We need a cover for the belt side of a powered prosthetic hand, 250 a year. It keeps out dust and sweat and takes knocks.

Datum: the frame's flat face, with the origin on the drum axis, x toward the back of the hand and y toward the fingertips. Under the cover stand:
- a bearing bridge on the origin, 22.4 × 7.4 mm, 9.8 high, its length at −43° to x, on a 20.8 mm boss 2 high
- a belt from there to an 11.6 mm pulley at (14.1, −13.2), 6.4 high
- a motor plate 1.2 high round that pulley, with screw heads to 3.2 at (21.1, −5.2) and (14.7, −2.6)
- a 12.6 mm boss at (14.3, 7.5), 3 high, with a shaft end to 5.6

The frame has M2.5 threads at (22.3, 3.5), (1.5, 13.5) and (−4.5, −12.5). A silicone seal, 1 mm thick and 1.8 wide, must be squeezed to 0.8.

A 1.2 mm sensor lead enters at (−14, 3.5) and leaves through a 6 mm hole at (2, −14.5). It must never touch the belt. Stay within 15 mm of the face.

The cover has to follow a crowded set of moving parts, and 250 a year does not justify a mould. It is sintered in PA12, smoothed and painted, which allows a domed shell with inside walls in one piece.

The shell is 1.4 mm thick. Its top stands 12.6 mm from the frame, which leaves 1.4 mm over the middle of the bridge.

Three 4.8 mm columns run down to the frame's face. They stop the screws from crushing the seal: the rim stays 0.8 mm off the face as long as the screws are turned to no more than 0.1 N m. That presses with some 200 N, or 21 MPa under each head; from about 0.22 N m the PA12, good for some 45 MPa, is crushed and the rim sinks. The screw heads sit in recesses 4 mm above the face, so an M2.5 × 8 screw has 4 mm of thread in the frame.

A 1.2 mm partition divides the belt's room from the lead's. The lead enters through a notch 1.6 mm wide in the rim. The notch is 1.5 mm deep and leaves about 1.3 mm² open round the lead, which alone would let in sweat and dust, so a dab of silicone fills it when the cover goes on. The silicone is a neutral-curing one, which gives off no acid to rust the steel under the cover. Whoever takes the cover off cuts the dab away and puts in a new one.

The part in build123d (millimetres):

```python
"""Belt cover.

The origin is not the brief's: here the drum axis is at (-9, 35.5) and the frame's face at z = -10.6, and the cover rises from it toward -z.
"""

import math
from build123d import *

CUT = Mode.SUBTRACT


def polar(radius, angle, centre=(0, 0)):
    return centre[0] + radius * math.cos(math.radians(angle)), centre[1] + radius * math.sin(math.radians(angle))


def bearing_of(start, end):
    return math.degrees(math.atan2(end[1] - start[1], end[0] - start[0]))


def turned(point, angle, centre=(0, 0)):
    """A point of a frame that lies at centre, turned by angle."""
    return polar(math.hypot(*point), bearing_of((0, 0), point) + angle, centre)


def meeting(a, from_a, b, from_b, side=1):
    """The point at these distances from a and b, on the left (1) or right (-1) of the line from a to b."""
    span = math.dist(a, b)
    return polar(from_a, bearing_of(a, b) + side * math.degrees(math.acos((from_a**2 + span**2 - from_b**2) / (2 * from_a * span))), a)


SECTOR_CENTRES, GEAR_CENTRES = 14.9, 16.2  # from the finger pivot and from the drum axis to the shaft; they place its 12.6 mm boss
BELT_PITCH, BELT_TEETH, PULLEY_TEETH, BELT_TAKE_UP = 2.032, 35, 16, 0.25  # MXL belt; the motor shifts so far either way to tension it
BELT_SPAN = (BELT_TEETH - PULLEY_TEETH) * BELT_PITCH / 2
FINGER_AT = (12.7, 56)
DRUM_AT = (-9, 35.5)
SHAFT_AT = meeting(FINGER_AT, SECTOR_CENTRES, DRUM_AT, GEAR_CENTRES)
BELT_ANGLE = -43
MOTOR_AT = polar(BELT_SPAN, BELT_ANGLE, DRUM_AT)
BELT_FACE = -10.6
LEFT_CHEEK = -6.5
GEAR_FACE = 11.6
MOTOR_LOBE = (*MOTOR_AT, 10.4)
HEEL_LOBE = (-11, 25, 8.8)
FRAME_SCREWS = [(13.3, 39), (-7.5, 49), (-13.5, 23)]
NEEDLE_BEARING = (6, 10, 6)
NEEDLE_WALL = 1
NEEDLE_FLOORS = (LEFT_CHEEK - NEEDLE_BEARING[2] - 0.1, GEAR_FACE - NEEDLE_WALL)
SHAFT_BOSS = (12.6, NEEDLE_FLOORS[0] - NEEDLE_WALL)  # diameter and station
MOTOR_D = 16
MOTOR_BORE = MOTOR_D + 2 * BELT_TAKE_UP
INPUT_BOSS = (20.8, -12.6)
MOTOR_PLATE = 1.2
SEAL_GAP = 0.8
SEAL_THICK = 1
COVER_WALL, COVER_STEP = 1.4, 0.3
COVER_RIM = [MOTOR_LOBE, (7.7, 38.5, 10.2), (3.8, 40.3, 11.3), (-3.5, 42.3, 12), (-11, 37, 12.8), HEEL_LOBE]
COVER_BAND, COVER_TOP, COVER_SEAT = -14, -23.2, -14.6
COVER_CROWN = ((-2, 33), 0.6, 2.5, -0.3, 0.05)  # centre, size of the flat top, fullness, more of it toward the back, how fast the corners blend away
GAUGE_NOTCH, NOTCH_WAY = (-23, 39), -60  # the gauge's lead enters the cover here, in a dab of silicone that fills the notch
PARTITION, PARTITION_HALF = [(-22, 41), *[turned((along, -7.2), BELT_ANGLE, DRUM_AT) for along in (-2.3, 26)]], 0.6
COVER_ROOM = 0.6  # from a sintered cover to what turns or stands under it; the shaft's boss gets half


def upward(edges):
    face = Face(Wire(edges))
    return face if face.normal_at().Z > 0 else -face


def wrap(circles, z=0, grow=0):
    """The outline of a band laid anticlockwise round circles (x, y, r); r = 0 is a corner, r < 0 a hollow."""
    circles, runs, edges = [(x, y, r + grow) for x, y, r in circles], [], []
    for a, b in zip(circles, circles[1:] + circles[:1]):
        way = bearing_of(a, b) + math.degrees(math.asin(max(-1, min(1, round((a[2] - b[2]) / math.dist(a[:2], b[:2]), 12)))))
        runs.append((Vector(*polar(a[2], way - 90, a), z), Vector(*polar(b[2], way - 90, b), z), Vector(*polar(1, way))))
    for (start, end, way), (onward, _, _) in zip(runs, runs[1:] + runs[:1]):
        if (end - start).length > 1e-4:
            edges.append(Edge.make_line(start, end))
        if (onward - end).length > 1e-4:
            edges.append(Edge.make_tangent_arc(end, way, onward))
    return upward(edges)


def crowned(rim, inset, start, top, crown):
    """A cover's body: it rises from its rim at start and rounds over to a flat top."""
    centre, flat, fullness, lean, blend = crown
    edge = wrap(rim, grow=-inset).outer_wire()
    points, rows = [tuple(edge.position_at(k / 40))[:2] for k in range(40)], []
    for rise in (0, 0.2, 0.4, 0.58, 0.74, 0.86, 0.94, 0.985, 1):
        row = []
        for p in points:
            power = fullness + lean * math.cos(math.radians(bearing_of(centre, p)))
            size = flat + (1 - flat) * (1 - (0.995 * rise) ** power) ** (1 / power)
            row.append(Vector(*polar(size * math.dist(centre, p), bearing_of(centre, p), centre), start + rise * (top - start)))
        rows.append(Wire([Edge.make_spline(row, periodic=True, parameters=list(range(len(row) + 1)))]))
        points = [tuple(b + blend * (a - 2 * b + c) for a, b, c in zip(points[k - 2], points[k - 1], points[k])) for k in (*range(1, len(points)), 0)]
    return Solid.make_loft(rows)


def holes(points, d, start, end, plane=Plane.XY):
    """Plain holes between two heights over the plane."""
    with Locations(*[plane * Pos(*p, (start + end) / 2) for p in points]):
        Cylinder(d / 2, abs(end - start), mode=CUT)


def boss(points, d, start, end):
    with Locations(*[(*p, (start + end) / 2) for p in points]):
        Cylinder(d / 2, abs(end - start))


def make_partition(rim):
    """It stands closer over the frame, its boss and the motor's plate than the lead is thick."""
    with BuildPart(mode=Mode.PRIVATE) as room:
        add(crowned(COVER_RIM, COVER_STEP + COVER_WALL / 2, COVER_BAND + 0.3, COVER_TOP + COVER_WALL / 2, COVER_CROWN))
        extrude(wrap(COVER_RIM, COVER_BAND, -COVER_WALL / 2), rim - SEAL_THICK + SEAL_GAP - COVER_BAND)
    with BuildPart(mode=Mode.PRIVATE) as wall:
        for ends in zip(PARTITION, PARTITION[1:]):
            extrude(wrap([(*end, PARTITION_HALF) for end in ends], COVER_TOP), rim - COVER_TOP)
        add(room.part, mode=Mode.INTERSECT)
        holes([DRUM_AT], INPUT_BOSS[0] + 2 * COVER_ROOM, INPUT_BOSS[1] - COVER_ROOM, rim)
        holes([MOTOR_AT], MOTOR_BORE, BELT_FACE - MOTOR_PLATE - COVER_ROOM, rim)
    return wall.part


rim = BELT_FACE - SEAL_GAP
with BuildPart() as cover:
    extrude(wrap(COVER_RIM, COVER_BAND), rim - COVER_BAND)
    add(crowned(COVER_RIM, COVER_STEP, COVER_BAND + 0.2, COVER_TOP, COVER_CROWN))
    add(crowned(COVER_RIM, COVER_STEP + COVER_WALL, COVER_BAND + 0.4, COVER_TOP + COVER_WALL, COVER_CROWN), mode=CUT)
    extrude(wrap(COVER_RIM, COVER_BAND + 0.3, -COVER_WALL), 5, mode=CUT)
    with BuildPart(mode=Mode.PRIVATE) as pillars:
        boss(FRAME_SCREWS, 7, COVER_TOP, COVER_SEAT + 1.4)
        add(crowned(COVER_RIM, COVER_STEP + COVER_WALL / 2, COVER_SEAT + 2, COVER_TOP + COVER_WALL / 2, COVER_CROWN), mode=Mode.INTERSECT)
    add(pillars.part)
    add(make_partition(rim))
    boss(FRAME_SCREWS, 4.8, COVER_SEAT, BELT_FACE)
    holes([SHAFT_AT], SHAFT_BOSS[0] + COVER_ROOM, SHAFT_BOSS[1] - COVER_ROOM / 2, BELT_FACE)
    holes(FRAME_SCREWS, 2.8, COVER_TOP, BELT_FACE)
    holes(FRAME_SCREWS, 4.9, COVER_TOP, COVER_SEAT)
    extrude(wrap([(*polar(step, NOTCH_WAY, GAUGE_NOTCH), 0.8) for step in (-5, 3)], rim - 1.5), 2, mode=CUT)

result = cover.part
```
